Needed, 50,000 a year: the casing round a suction fan, which also carries the fan's motor. Datum: the fan's axis, z from the glass, in mm.

- It stands on a flat plate at z 33.4. A lip on the plate, 1.4 high, fits inside it: R35 about (−2.15, 0) for +y, R39.5 about (2.35, 0) for −y, corner at (41.85, 12.85), rounded to R2.85, and inward corner at (30.4, 12.85), rounded to R3.15. Screws, 2.9 mm, at (±25, ±40).
- Impeller: 63 across, z 34.4 to 48.5, 22,000 rpm, anticlockwise from above; 3 l/s must leave upward, past the motor.
- Motor: flange underside z 59; pilot 11 across, down to z 52.5; three 2.9 mm screws on R22.5 at 0, 120 and 240 degrees; torque 0.04 N m at most. Its can spins above z 65.5, R17.
- Three pairs of leads, 1.1, 1.8 and 1.4 thick, cross along y near x = −28.5 and must keep off the can.

The lip sets the plan: a spiral that widens from 33 to 42 mm in the direction of turning, so the air slows as it gathers. I carry that outline up to a roof at z 49.2, just over the impeller's hub, and cut the outlet through the roof at the wide end, beyond the impeller's rim. The air then rises beside the motor and cools it.

Walls and roof are 1.8 mm, in ABS. The torque is slight, so the motor's mount is there to keep it true: a collar with a bore of about 11.2 mm centres the pilot, and three bosses rise to z 59, each tied to the collar by a rib.

Two combs on the roof, at y = ±12, have a slot for each pair of leads. The leads are pressed past beads of 0.2 mm and lie one above the other, well outside the can. Everything draws up or down, the beads too. In a slot closed by the roof, each bead would catch the mould's upper half by 0.2 mm, and the tines couldn't spring clear, for that half would have steel on both sides of them; the beads would be torn or scraped off. So each slot runs on down through the roof as a hole 2.4 mm long in y, and is 0.1 mm wider at the roof than just under its beads, so that a blade on the lower half forms it up to the beads. The mould needs no slide, and the little air that leaks past the leads goes where the outlet's air goes.

The model, in build123d:

```python
"""Fan housing."""

from math import cos, radians, sin, tan
from build123d import *

WALL = 2
PILOT, CLEAR, BOSS_D, EAR_R = 2.3, 3.4, 6, 4.2
CHAMBER_Z = 30
GASKET_GAP = 1.4
COVER_Z = CHAMBER_Z + GASKET_GAP
FAN_Z = COVER_Z + WALL
FAN_POSTS = [(sx * 25, sy * 40) for sx in (-1, 1) for sy in (-1, 1)]
VOLUTE_START, VOLUTE_HALF, VOLUTE_END, VOLUTE_WALL, VOLUTE_TOP = 33, 37.3, 42, 1.8, 49.2  # radii at 0, 180 and 360 degrees
OUTLET_X, OUTLET_Y = 31.5, (-19, 13)
FAN_PILOT_D = 11
FAN_MOTOR_Z = 59
FAN_SCREW_R = 22.5
FAN_SCREWS = [(FAN_SCREW_R * cos(radians(a)), FAN_SCREW_R * sin(radians(a))) for a in (0, 120, 240)]
COMBS, COMB_H, COMB_TINE, COMB_BEAD = [(-28.5, -12), (-28.5, 12)], 6, 1.2, 0.2  # lead clips on the fan housing
COMB_SLOTS = {"button": (-3.3, 1.4), "supply": (0, 2), "motor A": (3.4, 1.6)}  # place and width; each takes a pair of leads
COMB_FLARE, COMB_HOLE = 0.05, 2.4  # a slot widens by so much a side from its beads to the roof; its hole there is so long in y, just past the comb's foot


def turned(points, x=0, y=0):
    """A solid of revolution about z through (radius, z) points."""
    with BuildPart() as body:
        with BuildSketch(Plane.XZ):
            with BuildLine():
                Polyline(*points, close=True)
            make_face()
        revolve(axis=Axis.Z)
    return Pos(x, y) * body.part


def pin(d, z0, z1, x=0, y=0, lean=0.6):
    """A boss or a core pin: d across at its tip z1, and wider by the draft towards its root z0."""
    return turned([(0, z0), (d / 2 + abs(z1 - z0) * tan(radians(lean)), z0), (d / 2, z1), (0, z1)], x, y)


def drafted(sketch, z0, z1, angle=1):
    """The sketch laid at z0 and drawn to z1, narrowing by the angle of draft."""
    way = (0, 0, 1 if z1 > z0 else -1)
    with BuildPart() as body:
        extrude(Pos(0, 0, z0) * sketch, abs(z1 - z0), dir=way)
        if angle:
            draft(body.faces().filter_by(lambda f: abs(f.normal_at().Z) < 0.5), Plane((0, 0, z0), z_dir=way), angle)
    return body.part


def rounded(x0, x1, y0, y1, r=0):
    """A rectangle as a sketch, with corners of radius r."""
    with BuildSketch() as plan:
        with Locations(((x0 + x1) / 2, (y0 + y1) / 2)):
            RectangleRounded(abs(x1 - x0), abs(y1 - y0), r) if r else Rectangle(abs(x1 - x0), abs(y1 - y0))
    return plan.sketch


def strap(a, b, width):
    """A sketch with round ends about the points a and b."""
    with BuildSketch() as plan:
        SlotCenterPoint(((a[0] + b[0]) / 2, (a[1] + b[1]) / 2), b, width)
    return plan.sketch


def tube(d, bore, z0, z1, x=0, y=0):
    return turned([(bore / 2, z0), (d / 2, z0), (d / 2, z1), (bore / 2, z1)], x, y)


def rod(d, z0, z1, x=0, y=0):
    return tube(d, 0, z0, z1, x, y)


def pilot(d, mouth, bottom, x=0, y=0):
    """A hole for a tapping screw or a pin, with a lead-in; a deep one has draft, and is d across 4 mm down."""
    lead, depth = 0.4 if bottom > mouth else -0.4, abs(bottom - mouth)
    r = lambda down: d / 2 + (4 - down) * tan(radians(0.55 if depth > 8 else 0))
    return turned([(0, mouth), (d / 2 + 0.3, mouth), (r(0.4), mouth + lead), (r(depth), bottom), (0, bottom)], x, y)


def volute(grow=0):
    """Two half circles that widen the way the impeller turns, and the pocket under the outlet."""
    with BuildSketch() as plan:
        with BuildLine():
            x, r = (VOLUTE_START - VOLUTE_HALF) / 2, (VOLUTE_START + VOLUTE_HALF) / 2 + grow
            y = OUTLET_Y[1] + grow
            tongue = (x + (r**2 - y**2) ** 0.5, y)
            ThreePointArc(tongue, (x, r), (-VOLUTE_HALF - grow, 0))
            ThreePointArc((-VOLUTE_HALF - grow, 0), ((VOLUTE_END - VOLUTE_HALF) / 2, -(VOLUTE_END + VOLUTE_HALF) / 2 - grow), (VOLUTE_END + grow, 0))
            Polyline((VOLUTE_END + grow, 0), (VOLUTE_END + grow, y), tongue)
        make_face()
        corners = plan.vertices().group_by(Axis.Y)[-1].sort_by(Axis.X)
        fillet(corners[1], 3 + grow)
        fillet(plan.vertices().sort_by_distance(tongue)[0], 3 - grow)
    return plan.sketch


def fan_flange():
    with BuildSketch() as plan:
        add(volute(VOLUTE_WALL))
        for x, y in FAN_POSTS:
            add(strap((x * 0.7, y * 0.7), (x, y), 2 * EAR_R))
    return plan.sketch


def fan_housing_room():
    return drafted(volute(), FAN_Z, VOLUTE_TOP, 0.8)


def comb():
    """The leads are pressed down past a bead on each side of their slot. Below the beads it widens downward, as its blade draws."""
    edges = [x + side * (width / 2 + COMB_TINE) for x, width in COMB_SLOTS.values() for side in (-1, 1)]
    with BuildPart() as clip:
        add(drafted(rounded(min(edges), max(edges), -1, 1), COMB_H, 0, -1))
        with BuildSketch(Plane.XZ):
            for x, width in COMB_SLOTS.values():
                half = [(width / 2 + COMB_FLARE, 0), (width / 2, COMB_H - 1.8), (width / 2 - COMB_BEAD, COMB_H - 1.2), (width / 2 + 0.2, COMB_H)]
                Polygon(*[(x + u, z) for u, z in half], *[(x - u, z) for u, z in half[::-1]], align=None)
        extrude(amount=2, both=True, mode=Mode.SUBTRACT)
    return clip.part


top = VOLUTE_TOP + VOLUTE_WALL
with BuildPart() as housing:
    add(drafted(volute(VOLUTE_WALL), FAN_Z + WALL, top, 0.8))
    extrude(Pos(0, 0, FAN_Z) * fan_flange(), WALL, dir=(0, 0, 1))
    add(pin(FAN_PILOT_D + 3, top, FAN_MOTOR_Z - 3, lean=1))
    for x, y in FAN_SCREWS:
        add(drafted(strap((x * 0.28, y * 0.28), (x, y), 1.1), FAN_MOTOR_Z - 3.5, top, -1))
        add(pin(BOSS_D, top, FAN_MOTOR_Z, x, y))
        add(pilot(PILOT, FAN_MOTOR_Z, top - 0.4, x, y), mode=Mode.SUBTRACT)
    with Locations(*[(x, y, top) for x, y in COMBS]):
        add(comb())
    add(fan_housing_room(), mode=Mode.SUBTRACT)
    add(turned([(0, VOLUTE_TOP), (FAN_PILOT_D / 2 + 0.05, VOLUTE_TOP), (FAN_PILOT_D / 2 + 0.11, FAN_MOTOR_Z - 3.3), (FAN_PILOT_D / 2 + 0.4, FAN_MOTOR_Z - 3), (0, FAN_MOTOR_Z - 3)]), mode=Mode.SUBTRACT)
    with BuildSketch(Plane.XY.offset(VOLUTE_TOP)) as outlet:
        add(volute(-0.6))
        add(rounded(OUTLET_X, 50, OUTLET_Y[0], OUTLET_Y[1] - 1), mode=Mode.INTERSECT)
    extrude(amount=VOLUTE_WALL, mode=Mode.SUBTRACT)
    # the combs' slots run on through the roof, where blades on the mould's lower half come up to form them
    for x, y in COMBS:
        for place, width in COMB_SLOTS.values():
            half = width / 2 + COMB_FLARE
            add(drafted(rounded(x + place - half, x + place + half, y - COMB_HOLE / 2, y + COMB_HOLE / 2), top, VOLUTE_TOP, -1), mode=Mode.SUBTRACT)
    for x, y in FAN_POSTS:
        add(rod(CLEAR, FAN_Z, FAN_Z + WALL, x, y), mode=Mode.SUBTRACT)

result = housing.part
```
